- Carries torque through a hollow robot wrist, from a ring gear to a bevel gear on an axis bent by 60°.
- Datum: the point where the axes cross; z runs back along the part's own axis.
- Bevel mate: 38 teeth, module 3, 7 mm face, pitch cone 60°. Its mesh is set by a 0.3 to 0.7 mm shim.
- Carrying bearing: inner race 100 mm bore, z = 72 to 80, with the shim in front of it. A ring of 109 mm bore surrounds z = 64 to 72. Behind the race, a spacer of 99.1 mm bore is bonded to the sleeve at z = 80 to 127.5.
- Inner bearing: outer race 96 mm, z = 61 to 69, held by a threaded ring M98 × 1 at z = 53 to 61.
- Ring gear: 92 mm bore, z = 128 to 146, with four round keys 4 × 10 mm in its rear end and a 1.5 mm snap ring behind.
- An 83 mm shaft turns inside from z = 69 to 151, where it steps up to 87 mm; the sleeve must end short of that step.
- Peak torque 219 N m; greased; 400 a year.

Teeth, two bearing seats and a gear seat must share one axis, so this is one turned piece, about 123 mm long.

The bevel teeth are the hard point. At 219 N m they carry some 4,060 N on a 7 mm face, about 475 MPa if one tooth takes it all. I use 42CrMo4, mill the teeth and induction harden them, then grind the bearing and gear seats.

A 105 mm shoulder takes the shim. The 100 mm seat ends 0.5 mm inside the race, so the next piece presses on the race alone. The front is 108 mm outside, which just passes the 109 mm ring and leaves 5 mm of wall over the M98 thread.

Toward the rear the bore is 84 mm, 0.5 mm clear of the inner shaft. The wall under the ring gear is 4 mm, and 2 mm at the key grooves. Torsion there is only about 5 MPa in the full wall, and the four keys bear 60 MPa. A 1.6 mm groove takes the snap ring.

The part in build123d (millimetres):

```python
"""Bend sleeve."""

import math
from collections import namedtuple
from build123d import *

Round = namedtuple("Round", "start outer inner", defaults=[()])
Gear = namedtuple("Gear", "module teeth start end backlash", defaults=[0.06])  # the backlash comes off each tooth
Ring = namedtuple("Ring", "bore outside width")
KeyedSeat = namedtuple("KeyedSeat", "bore key")
SEAT_FIT = 0.01
LEAD_IN = 0.5


def polar(radius, angle):
    return radius * math.cos(math.radians(angle)), radius * math.sin(math.radians(angle))


def bolt_circle(diameter, count, shift=0.5):
    return [polar(diameter / 2, 360 * (k + shift) / count) for k in range(count)]


WRIST_ANGLE = 60
ROLL_RING, BEND_RING, TWIST_RING = (Gear(1.5, teeth, start, start + 18) for teeth, start in ((80, 97), (72, 128), (72, 153)))
ROLLER_140, ROLLER_110, ROLLER_100, ROLLER_80 = (Ring(bore, bore + 16, 8) for bore in (140, 110, 100, 80))  # slim crossed roller bearings
CLIP, CLIP_GROOVE = 1.5, 1.6
CLIP_92 = Ring(89, 97, CLIP)
ROLL_AT, SLEEVE_AT, BEND_AT, INNER_AT = 46, 72, 66, 61  # where the bearings begin
ROLL_END, SLEEVE_END, BEND_END, INNER_END = (at + ROLLER_80.width for at in (ROLL_AT, SLEEVE_AT, BEND_AT, INNER_AT))
SEAT_SHORT = 0.5  # a seat ends so far inside its inner race, so that the next piece squeezes the race alone
FLANGE_PRESSER = Ring(89, 98, 8)
BEVEL_MODULE = 3
BEVEL_FACE = 7
BEND_TEETH = 38
BEVEL_BACKLASH = 0.02  # off each tooth, with the nominal shim
BEVEL_CONE = 90 - WRIST_ANGLE / 2
SHIM = 0.5
BEND_SEAT = KeyedSeat(92, 4)
ROUND_KEYS = 4
KEY_LENGTH = 10


def pressed_seat(sizes, roller, at):
    """The lengths of a bore in which a presser ring stands ahead of its bearing: way in, thread, relief and seat."""
    return (sizes.outside + 0.2, at - sizes.width), (sizes.outside, at - 2), (sizes.outside + 0.5, at + 1), (roller.outside, at + roller.width)


BEND_SLEEVE_END = BEND_RING.end + 4.5
BEND_SLEEVE = Round(38, ((108, INNER_END), (105, SLEEVE_AT - SHIM), (ROLLER_100.bore + SEAT_FIT, SLEEVE_END - SEAT_SHORT), (99, BEND_RING.start),
                         (BEND_SEAT.bore, BEND_RING.end), (CLIP_92.bore, BEND_RING.end + CLIP_GROOVE), (BEND_SEAT.bore, BEND_SLEEVE_END)),
                    (*pressed_seat(FLANGE_PRESSER, ROLLER_80, INNER_AT), (90.5, INNER_END + 2), (84, BEND_SLEEVE_END)))


def outline(corners, inset=0.0):
    """A face from corners (x, y, radius) that run anticlockwise, with all sides drawn in by inset."""
    points = [Vector(x, y) for x, y, *_ in corners]
    arcs = []
    for k, point in enumerate(points):
        come, go = (point - points[k - 1]).normalized(), (points[(k + 1) % len(points)] - point).normalized()
        turn = math.atan2(come.cross(go).Z, come.dot(go))
        inward = Vector(-come.Y - go.Y, come.X + go.X).normalized()
        corner = point + inward * inset / math.cos(turn / 2)
        radius = max(corners[k][2] - math.copysign(1, turn) * inset, 3) if corners[k][2:] and corners[k][2] else 0
        reach = radius * math.tan(abs(turn) / 2)
        arcs.append((corner - come * reach, corner + inward * math.copysign(radius / math.cos(turn / 2) - radius, turn), corner + go * reach))
    edges = []
    for k, arc in enumerate(arcs):
        edges.append(Edge.make_line(arcs[k - 1][2], arc[0]))
        if arc[0] != arc[2]:
            edges.append(Edge.make_three_point_arc(*arc))
    return Face(Wire(edges))


def steps(start, lengths):
    """The corners (radius, z) along one side of a turned shape."""
    points = []
    for *diameters, end in lengths:
        points += [(diameters[0] / 2, start), (diameters[-1] / 2, end)]
        start = end
    return [point for k, point in enumerate(points) if not k or point != points[k - 1]]


def led_in(points):
    """The same corners, with a chamfer on each square outside edge that has room for one."""
    result = []
    for k, point in enumerate(points):
        here = Vector(point)
        come, go = here - Vector(points[k - 1]), Vector(points[(k + 1) % len(points)]) - here
        if point[0] and come.cross(go).Z > 0 and abs(come.dot(go)) < 1e-6 and min(come.length, go.length) > 1.6:
            result += [tuple(here - come.normalized() * LEAD_IN)[:2], tuple(here + go.normalized() * LEAD_IN)[:2]]
        else:
            result.append(point)
    return result


def half_section(corners):
    return Plane.XZ * outline(corners)


def disc(diameter):
    return Face(Wire.make_circle(diameter / 2))


def prism(face, start, end, frame=Pos(), mode=Mode.ADD):
    extrude(frame * Pos(0, 0, start) * face, end - start, dir=Plane(frame).z_dir, mode=mode)


def half_tooth(radius, module, teeth, backlash):
    """Half the angle of a 20 degree involute tooth at that radius, in degrees."""
    pitch, pressure = module * teeth / 2, math.radians(20)
    here = math.acos(min(1, pitch * math.cos(pressure) / radius))
    return math.degrees((math.pi * module / 2 - backlash) / (2 * pitch) + math.tan(pressure) - pressure - math.tan(here) + here)


def cone_distance(teeth):
    return BEVEL_MODULE * teeth / 2 / math.sin(math.radians(BEVEL_CONE))


def cone_point(teeth, height, inward=0.0):
    """(radius, z) on a bevel gear: height in modules over the pitch cone, inward from the heel toward the apex."""
    along, out = polar(1, BEVEL_CONE)
    heel, rise = cone_distance(teeth), height * BEVEL_MODULE
    return (heel * out + rise * along) * (1 - inward / heel), (heel * along - rise * out) * (1 - inward / heel)


def bevel_flank(teeth):
    """Foot, middle and tip of the heel of one flank of a tooth gap that is centred on +x."""
    spread = 1 / math.cos(math.radians(BEVEL_CONE))
    pitch, points = BEVEL_MODULE * teeth * spread / 2, []
    for height in (-1, 0, 1.1):
        radius = pitch + height * BEVEL_MODULE
        up, across = polar(radius, 180 / (teeth * spread) - half_tooth(radius, BEVEL_MODULE, teeth * spread, BEVEL_BACKLASH))
        x, z = cone_point(teeth, (up - pitch) / BEVEL_MODULE)
        points.append(Vector(x, across, z))
    return points


def bevel_root(teeth):
    """The bottom of that gap's round root."""
    x, z = cone_point(teeth, -1.2)
    return Vector(x, 0, z)


def bevel_profile(teeth, hub):
    """The turned blank of a bevel gear: its cone, and behind it the hub."""
    toe_root, heel_root = cone_point(teeth, -1.3, BEVEL_FACE), cone_point(teeth, -1.3)
    land = [toe_root] if toe_root[0] > hub.inner[0][0] / 2 + LEAD_IN else []
    cone = [*land, cone_point(teeth, 1, BEVEL_FACE), cone_point(teeth, 1), heel_root]
    return led_in(cone + steps(hub.start, hub.outer) + steps(toe_root[1], hub.inner)[::-1])


def cut_bevel_teeth(teeth):
    """Straight bevel teeth, one of them centred on +x."""
    ends = []
    for inward in (-1, BEVEL_FACE + 1):
        root, *left = [point * (1 - inward / cone_distance(teeth)) for point in (bevel_root(teeth), *bevel_flank(teeth))]
        right = [Vector(point.X, -point.Y, point.Z) for point in left]
        ends.append(Wire([Edge.make_three_point_arc(*right), Edge.make_line(right[2], left[2]),
                          Edge.make_three_point_arc(*left[::-1]), Edge.make_three_point_arc(left[0], root, right[0])]))
    cutter = Solid.make_loft(ends, ruled=True)
    add([Rot(0, 0, 360 * (k + 0.5) / teeth) * cutter for k in range(teeth)], mode=Mode.SUBTRACT)


def key_spots(seat):
    return bolt_circle(seat.bore, ROUND_KEYS)


def key_grooves(seat, gear, end):
    """Half-round grooves for the round keys, which lie in the rear of the gear."""
    for spot in key_spots(seat):
        prism(disc(seat.key), gear.end - KEY_LENGTH, end, Pos(*spot), Mode.SUBTRACT)


with BuildPart() as sleeve:
    revolve(half_section(bevel_profile(BEND_TEETH, BEND_SLEEVE)), Axis.Z)
    cut_bevel_teeth(BEND_TEETH)
    key_grooves(BEND_SEAT, BEND_RING, BEND_SLEEVE_END)

result = sleeve.part
```
